Each finger of an air-driven glove has a chain of bellows on its back. This part closes the chain at the fingertip and passes its thrust into the cloth: 19 N at the most, on an axis 9.5 above the cloth. It must neither slide nor tip forward.

Take the plane where the bellows arrives as the datum. Ahead of it the cloth is flat for 8 mm, then it turns down over the nail. Behind it the cloth curves away, its outer face on a radius of 24.9. The bellows is 17 over its crests, so there is 1 mm under its middle and 2 mm at 4 mm to each side. Its neck has a 10.6 bore, 13.08 outside and 1.85 length, and has to seal from -55 to +120 kPa without glue. Patients knock this end against tables. 150,000 a year.

Thrust 9.5 above the cloth gives 19.2 x 9.5 = 182 N mm of tipping about the front edge. A heel reaches 6.5 back under the bellows, with four 1.2 eyes for needle and thread, at 2.6 and 5 behind the datum. Their mean lever is 11.8 mm, so tipping lifts the stitches with about 15 N together. They alone also keep the cap from sliding, with 19 N along the cloth; the two make about 25 N, or 6 N an eye.

The heel is forked with a gap of 8, because it would touch the crests in the middle. It follows the curve of the cloth, and a rib along each outer edge stiffens it.

The body is 8 long, 17 wide and 18 high, as long as the flat cloth allows. Its top is rounded with a radius of 6 and its front edge with 2.4, against knocks. A blind barb, 11 across in a 13 groove, squeezes the neck and shuts the chain; 1.8 of wall remains in front of its bore.

PA6 takes the knocks, and lets the barb's 0.2 ridge strip out. The part is injection-moulded, with one slide for the hollow sole and the eyes.

CAD program (CadQuery, mm):

```python
"""Tip cap. Its blind barb shuts the chain. It takes the whole thrust, and a forked heel, sewn down beside the bellows, keeps it from tipping."""

import math
import cadquery as cq

LEAD_IN = 0.3
BRACKET_W = 17
BRACKET_H = 18
BRACKET_L = 6
AXIS_H = 9.5
BRACKET_WALL, BRACKET_WEB = 1.4, 1
SHANK_D, RIDGE_D, NOSE_D, SHANK_BORE, SEAT_D = 11, 11.4, 10.2, 8.6, 13  # the barb, and the groove round it, which squeezes the neck by 17%
RIDGE_AT, NOSE_L, NECK_GROOVE = 0.4, 1.6, (BRACKET_L - BRACKET_WEB) / 2  # from the cap's rear face, where the bellows arrives
THREAD_HOLE = 1.2
FORK_EYE_X = 5.5
HEEL_L = 6.5
HEEL_EYES = (-2.6, -5)
FORK_GAP = 8
FORK_SIDE = 4
CAP_L, CAP_R, CAP_EDGE, CAP_WALL = 8, 6, 2.4, 1.2
CAP_BORE, CAP_POCKET = 6.2, 4.5  # depths
TIP_L = 18
TIP_BEND = 30
TIP_R = TIP_L / math.radians(TIP_BEND)


def turned(profile):
    """A solid about the barb's axis through (radius, height out of the cap's rear face)."""
    plane = cq.Plane(origin=(0, AXIS_H, 0), xDir=(1, 0, 0), normal=(0, 1, 0))
    return cq.Workplane(plane).polyline(profile).close().revolve(360, (0, 0, 0), (0, 1, 0))


def bellows_barb():
    """Its nose leads the neck into the groove, and its ridge then lies behind the neck, in the first fold; the ridge strips out of its mould."""
    return turned([(0, 0), (SHANK_D / 2, 0), (RIDGE_D / 2, RIDGE_AT), (RIDGE_D / 2, RIDGE_AT + 0.2), (NOSE_D / 2, NOSE_L), (0, NOSE_L)])


def neck_groove():
    """The groove round the barb. It squeezes the neck all round, and has room for it to lengthen."""
    inner, outer, root = SHANK_D / 2, SEAT_D / 2, RIDGE_D / 2
    return turned([(inner, 0), (inner, RIDGE_AT - NECK_GROOVE), (root, -NECK_GROOVE), (outer, -NECK_GROOVE), (outer, -LEAD_IN), (outer + LEAD_IN, 0)])


def barb_bore(deep):
    end = SHANK_BORE / 2 - (NOSE_L + deep) * math.tan(math.radians(0.6))
    return turned([(0, NOSE_L), (SHANK_BORE / 2, NOSE_L), (end, -deep), (0, -deep)])


def eyes(along, past=1):
    """Pairs of holes for the needle, square to the cloth."""
    return (
        cq.Workplane("XZ", origin=(0, -past, 0))
        .pushPoints([(side * FORK_EYE_X, z) for side in (1, -1) for z in along])
        .circle(THREAD_HOLE / 2)
        .extrude(-(past + 2 * BRACKET_WALL))
    )


def cap_pocket():
    """The cap is cored out from its sole, up to the ring round its barb."""
    plan = cq.Sketch().rect(CAP_L - 2 * CAP_WALL, BRACKET_W - 2 * CAP_WALL).vertices().fillet(0.6)
    ring = cq.Workplane("XY", origin=(0, AXIS_H, 0)).circle(SEAT_D / 2 + CAP_WALL).extrude(CAP_L)
    return cq.Workplane("ZX", origin=(0, 0, CAP_L / 2)).placeSketch(plan).extrude(CAP_POCKET, taper=1).cut(ring)


part = (
    cq.Workplane("XY", origin=(0, (BRACKET_H - 1) / 2, 0))
    .rect(BRACKET_W, BRACKET_H + 1)
    .extrude(CAP_L, taper=0.6)
    .faces(">Y").edges("<X or >X").fillet(CAP_R)
    .faces(">Z").edges("not <Y").fillet(CAP_EDGE)
    .cut(cq.Workplane("XY").box(2 * BRACKET_W, 2, 4 * CAP_L).translate((0, -1, 0)))
)

r, side = TIP_R - AXIS_H, BRACKET_W / 2 - 0.1
bend = math.asin(HEEL_L / r)
for x, high in (((FORK_GAP / 2, side), 0), ((side - CAP_WALL, side), FORK_SIDE - CAP_WALL)):
    heel = (
        cq.Workplane("YZ", origin=(x[0], 0, 0))
        .moveTo(0, 0)
        .threePointArc(  # the heel follows the curve of the cloth
            (r * math.cos(bend / 2) - r, -r * math.sin(bend / 2)),
            (r * math.cos(bend) - r, -HEEL_L),
        )
        .lineTo(CAP_WALL / 2, -HEEL_L)
        .lineTo(CAP_WALL + high, 0.3)
        .lineTo(0, 0.3)
        .close()
        .extrude(x[1] - x[0])
    )
    part = part.union(heel).union(heel.mirror("YZ"))

result = (
    part.cut(cap_pocket())
    .cut(eyes(HEEL_EYES))
    .union(bellows_barb())
    .cut(neck_groove())
    .cut(barb_bore(CAP_BORE))
)
```
